This housing joins a rover's folding solar wing to the motor drive that swings it about an upright axis. The drive enters from below. Its flange is 82 mm across with four M4 screws on a 72 mm circle, and its body is up to 62 mm across and reaches 125 mm above the seat. A 14 mm plug then continues upward. With the seat as datum, the wing's aluminium beam ends in a plane 43 mm from the axis. It is 10 mm thick, centred 15 mm to one side, and reaches 83 mm above the seat. A stop for the open wing ends in the same plane, 14 to 40 mm to the other side and 105 to 151 mm up. The wing pulls outward with about 1,270 N in Earth gravity. Dust falls from above. Two a year.

Both the beam and the stop need a flat to be welded to, while the drive needs a round bore. I turn the part from 6061-T6 and then mill its upper 95 mm to an 86 mm square, which puts a flat exactly 43 mm from the axis. The beam meets it over 45 mm of height and the stop over 28 mm.

Below the square, the neck stays round at 82 mm, the size of the drive's flange, and takes the four M4 threads. The bore is 62.3 mm, because welding will pull it slightly and the drive must still slide in.

The top is closed by a 4 mm floor that keeps the dust off the drive. It lies 4 mm beyond the drive's end, and a 16 mm hole lets the plug through. This leaves a gap of 1 mm all round the plug, and dust would fall through it onto the drive, so I have it filled from above with soft silicone once the drive is screwed in. Plug and housing turn together, so nothing rubs there. The silicone must be cut away before the drive can be taken out again.

CAD program (CadQuery, mm):

```python
"""Array base. It is drawn upside down: z points down, the seat for the drive's flange lies at z = -17 and the top at z = -150.
The gap round the plug is filled with soft silicone once the drive is screwed in."""

import cadquery as cq

PITCH = 0.7
WELDED_PLAY = 0.3
m = 4
front, seat = 11, 17
flange_d, flange_circle = 82, 72
body_d = 62
screw = 16
SOCKET_D = 14
BASE_TOP = 150
BASE_W = 86
BASE_H = 95

bore, neck = body_d + WELDED_PLAY, BASE_H - BASE_TOP

base = (
    cq.Workplane("XY", origin=(0, 0, -BASE_TOP))
    .rect(BASE_W, BASE_W)
    .extrude(BASE_H)
    .edges("|Z")
    .fillet(6)
    .faces(">Z")
    .workplane()
    .circle(flange_d / 2)
    .extrude(-seat - neck)
    .faces(">Z")
    .workplane()
    .cboreHole(SOCKET_D + 2, bore, BASE_TOP - 4 - seat)
    .faces(">Z")
    .edges()
    .chamfer(0.5)
)

# flange screws
result = (
    base.copyWorkplane(cq.Workplane("XY", origin=(0, 0, -front)))
    .polarArray(flange_circle / 2, 45, 360, 4)
    .hole(m, screw + 2 * PITCH)
    .polarArray(flange_circle / 2, 45, 360, 4)
    .hole(round(m - PITCH, 1), screw + 5 * PITCH)
)
```
